Inside an oil-filled transformer, the collar of a metal terminal stem is pulled up against the flat end of a porcelain insulator. Something must lie between the two, so that the hard faces do not crack the glaze. The stem is 30 mm across, with a 0.5 mm fillet where it meets the collar. The collar is 56 mm across, with a 1 mm chamfer. The porcelain's end has a 32 mm bore and is flat out to 64 mm. The pull is about 13 kN and lasts for the unit's life, in mineral oil at up to 100 C. Only 200 a year are wanted.

Pressboard is softer than either face, insulates, and lives in hot oil, so a flat washer of it does the job.

It is 2 mm thick. The outside is 56, the same as the collar, so the whole metal face is covered and the washer still lies on the flat of the porcelain. The bore is 31: it passes the stem with 0.5 all round, and just clears the fillet at the collar.

The loaded ring runs from the porcelain's bore at 32 to the collar's chamfer at 54, about 1,490 mm2. Under 13 kN that is 9 MPa.

At 200 a year a cutting die is not worth keeping, so the washer is cut from sheet by the knife of a flat-bed cutter. A laser would need no die either, but it chars the edges, and the carbon conducts and would get into the oil.

CAD program (CadQuery, mm):

```python
"""Neutral collar cushion."""

import cadquery as cq

STEM = 30
COLLAR = 56
CUSHION_T = 2
d = COLLAR
bore = STEM + 1
h = CUSHION_T

result = cq.Workplane("XY").circle(d / 2).circle(bore / 2).extrude(h)
```
